- Job: parts a robot's sealed wrist housing (IP65) from the open, draining forearm tube, and carries the four sockets where the wrist's leads are unplugged.
- It closes the end of the housing's spigot: 224 outside, 192 inside, with six M5 threads on 208. A flat gasket 1 thick lies between.
- The spigot sits in a 224 bore of the forearm. From its end face there are 12 mm to the bore's floor, gasket and screw heads included.
- Sockets: M20 × 1.5 thread, 6 long, hexagon 24 across flats on the wrist's side. Plugs up to 21 across are pushed on and turned by hand from the forearm's side.
- Load: hand force on the plugs, and the gasket's pressure.
- Oil mist and wash water may reach the forearm's side.
- 200 a year.

This is a flat disc with holes, so it is laser-cut from mild steel sheet, tapped for the sockets, and zinc-plated against the damp. The model draws the four socket holes at their thread's outside, 20. The laser must cut them at 18.5, for an M20 × 1.5 tap: cut at 20, they would leave the sockets nothing to screw into.

Thickness comes from two sides. The gasket needs a plate that stays flat between screws 109 apart along the circle, and the sockets' M20 threads need metal to hold in. 4 mm gives them 2.7 turns. Gasket, disc and M5 heads then stack to 1 + 4 + 5 = 10, inside the 12 available.

The outside is 222, so the disc drops into the 224 bore with 1 to spare all round and still covers the whole land from 192 outward. Six 5.5 holes on 208 lie in the middle of that land.

The sockets stand in a square, 24 off both middle lines. Neighbours are 48 apart, which leaves 27 between two plugs for the fingers.

The model, in CadQuery:

```python
"""Bulkhead. Shuts the wrist's motor room off from the open fourth axis, and carries the sockets at which the wrist is unplugged."""

import cadquery as cq

CLEAR = {3: 3.4, 4: 4.5, 5: 5.5, 6: 6.6, 8: 9, 10: 11, 12: 13.5, 16: 17.5, 20: 22}
COLLAR_SPIGOT = 224
BULKHEAD_BOLTS = (6, 208, 5, 0)
SHEET = 4
WRIST_SOCKETS = 24


def square(half):
    return [(half, half), (half, -half), (-half, -half), (-half, half)]


count, pcd, size, start = BULKHEAD_BOLTS

disc = (
    cq.Workplane("XY")
    .circle(COLLAR_SPIGOT / 2 - 1)
    .extrude(SHEET)
    .faces(">Z")
    .workplane(origin=(0, 0, SHEET))
    .polarArray(pcd / 2, start, 360, count)
    .hole(CLEAR[size])
    .faces(">Z")
    .workplane(origin=(0, 0, SHEET))
    .pushPoints(square(WRIST_SOCKETS))
    .hole(20)
)

result = disc
```
